A screening bucket's frame has a rigid side frame at each side. This part is the upright at its rear corner. Measure Y forward from the frame's rear face and Z up from its underside.

- Joins a lower rail, 76.2 mm wide and 101.6 mm deep (Z 0 to 101.6), to an upper rail, 76.2 mm square (Z 523.8 to 600). Both run forward from Y = 0, and no open tube end may show at the corners.
- Two cross beams meet its inner face, at Z 95.4 to 197 and Z 523.8 to 600, both from Y 0 to 76.2.
- Prying puts 6 kN downward on the side frame, 1,146 mm ahead of Y = 38. Assume the upright takes the whole moment.
- A shaking wall passes 15.8 mm inside the rails' inner faces; stay 10 mm clear of it.
- Outdoors, wet soil.
- 800 a year.

The moment decides this part: 6,000 N x 1,146 mm = 6.9 kN m. A 76.2 mm square tube with a 4.76 mm wall has a section modulus of about 29,000 mm³, so it sees 237 MPa. S235 would yield, so the tube is S355. The square section also matches the rails' width and gives the cross beams a face as wide as themselves.

Both ends are mitred, which closes the corners without caps. The top meets a rail of its own depth, so it is cut at 45 degrees. The bottom meets a deeper rail: the joint runs from the outer corner to a point 76.2 mm forward and 101.6 mm up, which is 53.1 degrees from a square cut. The rear face is then 600 mm long and the front face 422 mm.

Two saw cuts on stock tube make the whole part. It is painted after welding.

The model, in FreeCAD:

```python
"""Corner post. The origin is where the tube's axis meets the lower saw cut, at Y = 38.1, Z = 50.8 in the frame."""

import FreeCAD as App
import Part
from FreeCAD import Vector
from math import atan, degrees, radians, tan

T5 = 4.76
HEIGHT = 600
TUBE = 76.2
DEEP_TUBE = 101.6
TUBE_R = 8
TUBE_WALL = T5
HEEL_MITRE = degrees(atan(TUBE / DEEP_TUBE))


def rounded_bar(width, depth, radius, length, z):
    """Bar along Z, centred on the axis, with its long edges rounded."""
    bar = Part.makeBox(width, depth, length, Vector(-width / 2, -depth / 2, z))
    long_edges = [e for e in bar.Edges if abs(e.tangentAt(e.FirstParameter).z) > 0.99]
    return bar.makeFillet(radius, long_edges)


def tube(width, depth, wall, length, start=0, end=0):
    """Box tube along Z; each end is sawn at a bevel."""
    outer = rounded_bar(width, depth, TUBE_R, length + 2 * depth, -depth)
    bore = rounded_bar(
        width - 2 * wall, depth - 2 * wall, TUBE_R - wall, length + 2 * depth, -depth
    )

    # Side view between the two saw cuts, wider than the tube
    rise_start = depth * tan(radians(start))
    rise_end = depth * tan(radians(end))
    side = Part.makePolygon([
        Vector(-width, -depth, -rise_start),
        Vector(-width, depth, rise_start),
        Vector(-width, depth, length + rise_end),
        Vector(-width, -depth, length - rise_end),
        Vector(-width, -depth, -rise_start),
    ])
    sawn = Part.Face(side).extrude(Vector(2 * width, 0, 0))
    return outer.cut(bore).common(sawn)


CORNER_POST = (TUBE, TUBE, TUBE_WALL, HEIGHT - (TUBE + DEEP_TUBE) / 2, 90 - HEEL_MITRE, -45)

result = tube(*CORNER_POST)
Part.show(result)
```
